Rear half of a 200 A DC breaker's insulating case, screwed to a metal panel. From the back's centre: X to the line end, Z outward.

- At most 185×47 mm; the cover meets it at Z 40, held by 2.9×16 tapping screws at (±59, ±16.2) and (25.7, ±15).
- M4 panel screws from the front, with 9 mm washers, at (71, −15) and (−71, 15).
- M8×20 terminal screws at (73, 4.5) and (−73, −4.5), 12 N m, into nuts 13 across flats; 4 mm straps on Z 24, lugs 25 wide.
- M4×6 screws from behind hold the straps at (63, −3) and (−63, 3).
- Mechanism 34.8 wide, X −54 to 19 (rivet heads to −55.8), feet on Z 7; M2.5×5 screws at (−40, 0), (−7, ±9.6) and (13.5, ±9.6).
- Arc chute 31 wide on Z 24, X 31.8 to 53; a strap loops under to Z 4. A vent plate, 2 mm thick and 22.3 wide, stands at X 58 from Z 28.2 up.
- 25 kA arc; heater strip at 150 °C.
- A 1 mm sheet covers live screw heads.
- 50,000 a year.

BMC insulates and, being a thermoset, does not melt beside the arc or the 150 °C strip. It is compression moulded. Rooms and outside share a 0.6° draft in the same direction, so the side walls stay even: 3.0 mm beside the mechanism and 5.2 mm beside the arc.

The panel screws decide the ends. Each stands in a well, walled off from the live lug. At the rim that leaves 1.5 mm toward the terminal bay and 1.3 mm to the outside, which I accept as a weak spot.

Hexagon pockets, 13.35 mm across at the mouth, keep the M8 nuts from turning; 12 N m is to be tested on them.

The screws from behind have sunken heads on 2.5 mm floors. An M2.5×5 screw then keeps 2.5 mm for its thread, and the sheet lies flush in a 1 mm recess over the heads.

Two long lips rise 2 mm above the rim and overlap the cover.

The part in build123d (millimetres):

```python
"""Base."""

from math import radians, tan
from build123d import *

LENGTH, WIDTH, CORNER, EDGE_R = 165, 41.5, 1, 0.3
SHEET_BODY, SHEET_TONGUES = (128.5, 36.3), (164, 21)
SHEET_T, SHEET_GAP = 1, 0.15  # thickness
FIXING, FIXING_D, RECESS_D = (71, -15), 4.8, 7.6  # M4 panel screws with ISO 7089 washers, on a diagonal
POCKET_AT, POCKET = (73.4, 15), (10.2, 5)
RECESS_DEPTH, FLANGE_TOP, POCKET_DEPTH = 7, 13, 20
WELL_AT, WELL = (72.9, -14.85), (14, 10.1)
DRAFT, WALL = 0.6, 2.5
FLOOR = 4
PAD = 7
LEDGE = 24
RIM = 40
FLARE = RIM * tan(radians(DRAFT))
ROOM_END, WORKS_END, WORKS_W, ARC_ROOM_W, NECK_W = 55, 21, 36.4, 32, 18.8
PARTITION = (29, 31.2)
SILL = 18
LIP, LIP_Y, LIP_H = (107, 1.6), 18.7, 2
BAY_START, BAY_W, GROOVE_X, GROOVE = 62, 25.6, 58, (3, 23.4)
COVER_SCREWS = [(x, way * y) for x, y in ((-59, 16.2), (25.7, 15), (59, 16.2)) for way in (-1, 1)]
TERMINAL_AT = (73, 4.5)
TERMINAL_TOP = 28
LUG_REACH = 12
STRAP_W = 18
STRAP_T = 4
STRAP_R = 4
STRAP_SCREW_AT = (63, -3)
TERMINAL_SEAT = TERMINAL_TOP - STRAP_T
BOLT_ROOM = 10.5
DROP_X = 52
LOOP_X = 25.8
HEATER_ENDS = (-60, -25)
HEATER_SCREW_X = -40
FOOT = (-12.5, 19)
FOOT_SCREWS = (-7, 13.5)
FOOT_SCREW_Y = 9.6
ON_FLOOR = (Align.CENTER, Align.CENTER, Align.MIN)


def diagonal(point):
    return [point, (-point[0], -point[1])]


def outline(corners, radius=0):
    """A face through corners (x, y) or (x, y, radius of this corner)."""
    with BuildSketch() as face:
        with BuildLine():
            FilletPolyline([c[:2] for c in corners], radius=[c[2] if c[2:] else radius for c in corners], close=True)
        make_face()
    return face.sketch


def drafted(sketch, start, end, taper=DRAFT):
    """A sketch drawn from one level to another, narrowing on the way."""
    level = Plane(origin=(0, 0, start), z_dir=(0, 0, end - start))
    prisms = [Solid.extrude(Pos(0, 0, start) * face, (0, 0, end - start)) for face in sketch.faces()]
    return Part([prism.draft([f for f in prism.faces() if abs(f.normal_at().Z) < 0.5], level, taper) for prism in prisms])


def rectangles(size, radius, *places):
    with BuildSketch() as faces:
        with Locations(*places or [(0, 0)]):
            RectangleRounded(*size, radius)
    return faces.sketch


def circles(diameter, *places):
    with BuildSketch() as faces:
        with Locations(*places or [(0, 0)]):
            Circle(diameter / 2)
    return faces.sketch


def case_shell(end):
    return drafted(rectangles((LENGTH + 2 * FLARE, WIDTH + 2 * FLARE), CORNER + FLARE), RIM, end)


def room(start, end, width, radius=0.8):
    """The plan of a room on the middle line."""
    return rectangles((end - start, width), radius, ((start + end) / 2, 0))


def bay_plan(start):
    """The terminal bays; the corner beside the cover's screw is rounded."""
    near, far = TERMINAL_AT[1] - BAY_W / 2, TERMINAL_AT[1] + BAY_W / 2
    with BuildSketch() as plan:
        with PolarLocations(0, 2):
            add(outline([(start, near, 0.6), (LENGTH, near), (LENGTH, far), (start, far, 6)], 1))
    return plan.sketch


def well_plan(outward=0):
    """A well for each panel screw, walled off from the terminal bay; the cover's opens outward."""
    return rectangles((WELL[0], WELL[1] + outward), WELL[1] / 2 - 0.3, *diagonal((WELL_AT[0], WELL_AT[1] - outward / 2)))


def base_screws():
    """Screws from the back: size, place, level of the head's seat."""
    feet = [(x, y) for x in FOOT_SCREWS for y in (-FOOT_SCREW_Y, FOOT_SCREW_Y)]
    return [*[(2.5, at, PAD - WALL) for at in [*feet, (HEATER_SCREW_X, 0)]],
            *[(4, at, TERMINAL_SEAT - WALL) for at in diagonal(STRAP_SCREW_AT)]]


top = RIM + LIP_H
with BuildPart() as base:
    add(case_shell(0))
    fillet(base.edges().group_by(Axis.Z)[0], EDGE_R)
    add(drafted(rectangles(LIP, 0.5, (0, LIP_Y), (0, -LIP_Y)), RIM, top))
    # Room for the works, with pads under frame and heater and a recess for the rivets
    add(drafted(room(-ROOM_END, WORKS_END, WORKS_W), top, FLOOR), mode=Mode.SUBTRACT)
    add(drafted(room(-ROOM_END - 1.5, 0, STRAP_W - 2), TERMINAL_SEAT, FLOOR), mode=Mode.SUBTRACT)
    add(drafted(rectangles((FOOT[1] - FOOT[0], 16), 1, *[(sum(FOOT) / 2, y) for y in (-11.5, 11.5)]), FLOOR, PAD))
    add(drafted(room(HEATER_SCREW_X - 6, HEATER_ENDS[1], STRAP_W), FLOOR, PAD))
    # Arc room, and a trough for the line strap's loop behind a sill
    add(drafted(room(PARTITION[0] - 0.3, ROOM_END, ARC_ROOM_W), RIM, LEDGE), mode=Mode.SUBTRACT)
    add(drafted(room(-BAY_START - 2.5, BAY_START + 2.5, NECK_W), RIM, TERMINAL_SEAT), mode=Mode.SUBTRACT)
    add(drafted(room(0, ROOM_END - 5, NECK_W), RIM, SILL), mode=Mode.SUBTRACT)
    add(drafted(room(LOOP_X - STRAP_T / 2 - 0.4, ROOM_END - 0.2, NECK_W + 0.6), RIM, FLOOR), mode=Mode.SUBTRACT)
    with BuildSketch(Plane.XZ):
        with Locations((DROP_X + STRAP_T / 2 + STRAP_R, TERMINAL_SEAT - STRAP_R)):
            Rectangle(STRAP_R, STRAP_R, align=(Align.MAX, Align.MIN))
            Circle(STRAP_R - 0.3, mode=Mode.SUBTRACT)
    extrude(amount=STRAP_W / 2 + 0.15, both=True, mode=Mode.SUBTRACT)
    # Terminal bays, nut pockets and the vent plate's groove
    add(drafted(bay_plan(TERMINAL_AT[0] - LUG_REACH), RIM, TERMINAL_SEAT), mode=Mode.SUBTRACT)
    add(drafted(rectangles(GROOVE, 0.4, (GROOVE_X, 0)), RIM, TERMINAL_TOP + 0.1), mode=Mode.SUBTRACT)
    with BuildSketch(mode=Mode.PRIVATE) as nuts:
        with Locations(*diagonal(TERMINAL_AT)):
            RegularPolygon(13.35 / 2, 6, major_radius=False)
    add(drafted(nuts.sketch, TERMINAL_SEAT, TERMINAL_SEAT - 7), mode=Mode.SUBTRACT)
    add(drafted(circles(9, *diagonal(TERMINAL_AT)), TERMINAL_SEAT, BOLT_ROOM), mode=Mode.SUBTRACT)
    add(drafted(circles(2.5, *COVER_SCREWS), RIM, RIM - 11), mode=Mode.SUBTRACT)
    # Recess for the back sheet, and coring under its tongues
    with BuildSketch() as recess:
        Rectangle(SHEET_BODY[0] + 2 * SHEET_GAP, SHEET_BODY[1] + 2 * SHEET_GAP)
        Rectangle(LENGTH + 2, SHEET_TONGUES[1] + 2 * SHEET_GAP)
        fillet(recess.vertices().sort_by_distance((0, 0, 0))[:4], 2)
    extrude(amount=SHEET_T, mode=Mode.SUBTRACT)
    add(drafted(rectangles((10, 15), 2, *diagonal((TERMINAL_AT[0] + 1.5, 0))), 0, BOLT_ROOM - 3), mode=Mode.SUBTRACT)
    # Corner pockets and fixing holes
    add(drafted(rectangles(POCKET, 1, *diagonal(POCKET_AT)), 0, POCKET_DEPTH), mode=Mode.SUBTRACT)
    add(drafted(circles(RECESS_D, *diagonal(FIXING)), 0, RECESS_DEPTH), mode=Mode.SUBTRACT)
    fillet([edge for face in base.faces().group_by(Axis.Z)[0] for mouth in face.inner_wires() for edge in mouth.edges()], EDGE_R)
    add(drafted(well_plan(), RIM, FLANGE_TOP), mode=Mode.SUBTRACT)
    with Locations(*diagonal(FIXING)):
        Cylinder(FIXING_D / 2, FLANGE_TOP, align=ON_FLOOR, mode=Mode.SUBTRACT)
    for size, at, seat in base_screws():
        add(drafted(circles(2 * size + 0.8, at), 0, seat), mode=Mode.SUBTRACT)
        with Locations((*at, seat)):
            Cylinder(size / 2 + 0.15, WALL, align=ON_FLOOR, mode=Mode.SUBTRACT)

result = base.part
```
